Four of these parts hold a 1.6 kg switch on a flat earthed plate, one near each corner. Taking the centre of the 3.5 mm tapping screw in the switch's back as datum, the M5 screw in the plate is 18 mm further out, the housing ends 10 mm out, and the plate lies 4.5 mm behind the housing's back face. A rib 1.5 mm high on that face has its flank 6.55 mm to one side of the datum and ends 6 mm out. From 6 mm inward of the datum the housing stands 3 mm nearer the plate, and the foot must stop short of that step. The fitter sets the switch down on two M5 screws already started in the plate, then adds the upper two. The door handle's 8 N m, shared by four points 85 mm from their centre, gives 24 N each; with the weight, allow 28 N in any direction along the plate. 120,000 a year are needed.

The foot has to bridge a 4.5 mm step between housing and plate. A strip of 1.5 mm DC01 steel with a 3 mm joggle does that exactly, and a progressive die blanks and bends it in one pass. It is zinc-plated.

One screw through a 3.8 mm hole holds it. A single screw would let it swing, so the 12.8 mm wide strip lies along the housing's rib with 0.15 mm of play. The joggle starts where the rib ends, 6 mm out, which also keeps the hole 4 mm clear of the bend.

The outer end has an open slot, 5.3 mm wide and 8.5 mm deep. The lower feet can therefore drop over screws that are already in the plate. The strip is symmetrical, so the same foot fits all four corners.

Stress is low. A 28 N pull along the foot acts 3 mm off the screwed end: 28 N x 3 mm / 3.4 mm³ = 25 MPa in bending at the screw hole.

The part in FreeCAD (millimetres):

```python
"""Foot. X runs outward along the foot, with the tapping screw's centre at X = 40; Z runs from the housing's back face toward the plate."""

import FreeCAD as App
import Part
from FreeCAD import Vector
import math

AXIS_DEPTH = 34
CAP_BACK = -29.5
FOOT_T, FOOT_W, FOOT_SLOT, FOOT_TIP, FOOT_ROOT = 1.5, 12.8, 5.3, 63, 54.5  # slot for an M5 screw
FOOT_SCREW_Y = (40, 45)
FOOT_HEEL = 34.5
FOOT_KNEE = 46
FOOT_HOLE = 3.8
JOGGLE = 45
FOOT_STEP = CAP_BACK + AXIS_DEPTH - FOOT_T


def both_halves(points):
    """Closes the upper half of an outline with its mirror image."""
    return points + [(x, -y, *r) for x, y, *r in reversed(points) if y]


def outline(points):
    """A polygon; a third number rounds that corner."""
    corners = [Vector(p[0], p[1], 0) for p in points]
    bends = []
    for i, p in enumerate(points):
        corner = corners[i]
        if len(p) == 3:
            r = p[2]
            back = (corners[i - 1] - corner).normalize()
            ahead = (corners[(i + 1) % len(corners)] - corner).normalize()
            half = back.getAngle(ahead) / 2
            reach = r / math.tan(half)
            middle = corner + (back + ahead).normalize() * (r / math.sin(half) - r)
            bends.append((corner + back * reach, middle, corner + ahead * reach))
        else:
            bends.append((corner,))
    edges = []
    for i, bend in enumerate(bends):
        edges.append(Part.LineSegment(bends[i - 1][-1], bend[0]).toShape())
        if len(bend) == 3:
            edges.append(Part.Arc(*bend).toShape())
    return Part.Face(Part.Wire(edges))


FOOT_R = FOOT_T * 1.5  # middle of the sheet in the joggle
FOOT = both_halves([
    (FOOT_HEEL, FOOT_W / 2, 1),
    (FOOT_TIP, FOOT_W / 2, 1.8),
    (FOOT_TIP, FOOT_SLOT / 2, 1.8),
    (FOOT_ROOT + 1.6, FOOT_SLOT / 2, 2),
    (FOOT_ROOT - 0.4, 0, 1.5),
])

# side view of the bent sheet
inner, outer = FOOT_R - FOOT_T / 2, FOOT_R + FOOT_T / 2
bend = math.tan(math.radians(JOGGLE / 2))
joggle_end = FOOT_KNEE + 2 * FOOT_R * bend + FOOT_STEP / math.tan(math.radians(JOGGLE))
profile = outline([
    (FOOT_HEEL - 2, 0),
    (FOOT_KNEE + outer * bend, 0, outer),
    (joggle_end - inner * bend, FOOT_STEP, inner),
    (FOOT_TIP + 2, FOOT_STEP),
    (FOOT_TIP + 2, FOOT_STEP + FOOT_T),
    (joggle_end - outer * bend, FOOT_STEP + FOOT_T, outer),
    (FOOT_KNEE + inner * bend, FOOT_T, inner),
    (FOOT_HEEL - 2, FOOT_T),
])
profile.rotate(Vector(0, 0, 0), Vector(1, 0, 0), 90)
profile.translate(Vector(0, -FOOT_W, 0))
foot = profile.extrude(Vector(0, 2 * FOOT_W, 0))

blank = outline(FOOT).translated(Vector(0, 0, -1)).extrude(Vector(0, 0, FOOT_STEP + FOOT_T + 2))
foot = foot.common(blank)
foot = foot.cut(Part.makeCylinder(FOOT_HOLE / 2, FOOT_T + 2, Vector(FOOT_SCREW_Y[0], 0, -1)))

result = foot
Part.show(result)
```
